Gloved hands open and close this lid of a spraying drone's tank at every refill. With depths from the top of the tank's neck, the polyethylene neck has an 84 mm bore and a male thread, 100 mm across with 3 mm pitch, down to 14 mm, and the tank's surface follows at 18 mm; a closed-cell seal ring, 97.2 mm outside, 82 mm inside and 3 mm thick, should be squeezed to 2 mm on the neck; and a bought breather valve snaps into a 10 mm hole in a panel 3 mm thick, under a 23 mm flange. It must resist pesticides and sun, hold liquid in when the aircraft tilts, and be made 500 times a year.

Polypropylene resists the chemicals and runs smoothly on a polyethylene thread, so I mould the cap in it. Plain polypropylene turns brittle in the sun, so it must be a grade stabilised against ultraviolet light. A mould with an unscrewing core would cost too much for 500 a year. The cap is moulded with a plain inside, and the thread is turned afterwards.

The roof is 3 mm thick, as the breather's barb needs, with the 10 mm hole 24 mm off centre, well inside the seal. Under the roof a seat of 96.8 mm grips the slightly larger seal ring, so it stays in the cap when the cap comes off.

The skirt is 18 mm deep and ends 2 mm above the tank when the seal is squeezed. About 10 mm of thread then engages, some three turns, which is safe. Opening takes longer, about five turns, because the skirt's end must rise 16 mm to pass the neck's top. Outside the thread 2.5 to 2.8 mm of wall remains. Twenty-four tapered ribs bring the cap to 111 mm across, a good grip for a wet glove, and they leave the mould freely.

CAD program (FreeCAD, mm):

```python
"""Filler cap. z = 0 is the underside of its roof, 2 mm above the neck's top when the cap is closed; z points up."""

import FreeCAD as App
import Part
from FreeCAD import Vector

NECK_D = 100
CAP_D, CAP_H, CAP_WALL, CAP_RIBS, CAP_SEAL_T, VENT_Y, VENT_HOLE = 108, 21, 3, 24, 2, -24, 10


def half_section(points):
    """The face that is revolved for a round piece, from (diameter, position along the axis)."""
    corners = [Vector(d / 2, 0, s) for d, s in points]
    return Part.Face(Part.makePolygon(corners + corners[:1]))


CAP_SKIRT, CAP_RELIEF, CAP_RELIEF_D = CAP_H - CAP_WALL, 6, NECK_D + 0.6
CAP_SEAT = 96.8
threaded = True

inside = [(CAP_SEAT, 0), (CAP_SEAT, -CAP_SEAL_T), (CAP_RELIEF_D, -CAP_SEAL_T), (CAP_RELIEF_D, -CAP_RELIEF), (NECK_D, -CAP_RELIEF), (NECK_D, -CAP_SKIRT)] if threaded else [(CAP_SEAT, 0), (CAP_SEAT, -CAP_SEAL_T), (CAP_SEAT + 0.4, -CAP_SKIRT)]
section = half_section([(0, 0), *inside, (CAP_D - 2.4, -CAP_SKIRT), (CAP_D - 3.2, CAP_WALL - 2), (CAP_D - 7, CAP_WALL), (0, CAP_WALL)])
cap = section.revolve(Vector(0, 0, 0), Vector(0, 0, 1), 360)

grip = Part.makeCone(2.7, 1.9, CAP_SKIRT, Vector(CAP_D / 2 - 1.2, 0, -CAP_SKIRT))
grips = [grip.rotated(Vector(0, 0, 0), Vector(0, 0, 1), i * 360 / CAP_RIBS) for i in range(CAP_RIBS)]
cap = cap.multiFuse(grips).removeSplitter()

vent = Part.makeCylinder(VENT_HOLE / 2, 3 * CAP_WALL, Vector(0, VENT_Y, -CAP_WALL))
cap = cap.cut(vent)

result = cap
Part.show(result)
```
